In a transfer switch, a cam's horn strikes the knee of a toggle to throw the contacts open or closed. This pin is the knee.
- It passes through two cranks (eyes 3.05, centred 5.45 either side of the middle), two links (eyes 3.1, at 7.15) and the frame's cheeks, 19.4 over their outsides.
- In the cheeks it runs along curved slots 3.2 wide, whose ends stop it.
- The horn is 9 wide and strikes the middle. With a welded contact and a forced handle it pushes with up to 360 N. Each link then also pulls outward along the crank with 220 N.
- Outside each cheek a flange of 10.4 diameter turns about an axis 8 from the pin.
- It goes in last, by hand and from one side, and must stay in through 6,000 cycles. It must also come out again.
- Volume: 40,000 a year.

The pin must resist both rubbing and blows, so it is 16MnCr5 with a hard case over a tough core. It is headed, turned at the groove and point, case-hardened and ground to 3.

Bending decides the steel. The horn gives 180 × (7.15 - 2.25) = 880 N mm, and the offset between link and crank 220 × 1.7 = 370 N mm across it. Together that is about 960 N mm, or 360 MPa in a 3 mm pin, too much for soft steel.

A head of 4.6 overlaps the 3.2 slot by 0.7 on each side and still passes the turning flange with 0.5 to spare. At the other end a groove of 1.9 takes a DIN 6799 clip. Head and clip stand 19.7 apart over 19.4 of frame, so the pin floats by 0.3. The last 1.6 tapers to 1.8, to find its way through six holes in a row.

The part in FreeCAD (millimetres):

```python
"""Knee pin."""

import FreeCAD as App
import Part
from FreeCAD import Vector

SHEET = 1.5  # steel of the snap mechanisms
KNEE_CLIP = (1.9, 0.55, 4.5, 0.5, 1.61)
FRAME_INSIDE = 16.4
PIN_D = 3
KNEE_PIN_L, KNEE_HEAD_D, KNEE_HEAD_T, KNEE_POINT_D, KNEE_POINT_L = 23, 4.6, 1, 1.8, 1.6  # slips in by hand, and a clip keeps it
KNEE_GRIP = FRAME_INSIDE + 2 * SHEET + 0.3
MIDDLE = [(0, 0)]


def boss(places, diameter, start, end):
    """A circle at each place, extruded along Z."""
    return [Part.makeCylinder(diameter / 2, abs(end - start), Vector(x, y, min(start, end))) for x, y in places]


def groove(starts, diameter, width):
    """A groove round the Z axis, from each start forward."""
    return [
        Part.makeCylinder(diameter, width, Vector(0, 0, z)).cut(Part.makeCylinder(diameter / 2, width, Vector(0, 0, z)))
        for z in starts
    ]


shank = Part.makeCylinder(PIN_D / 2, KNEE_PIN_L - KNEE_POINT_L)
point = Part.makeCone(PIN_D / 2, KNEE_POINT_D / 2, KNEE_POINT_L, Vector(0, 0, KNEE_PIN_L - KNEE_POINT_L))
pin = shank.multiFuse([point] + boss(MIDDLE, KNEE_HEAD_D, 0, -KNEE_HEAD_T)).removeSplitter()
pin = pin.cut(groove([KNEE_GRIP], *KNEE_CLIP[:2]))  # DIN 6799

result = pin
Part.show(result)
```
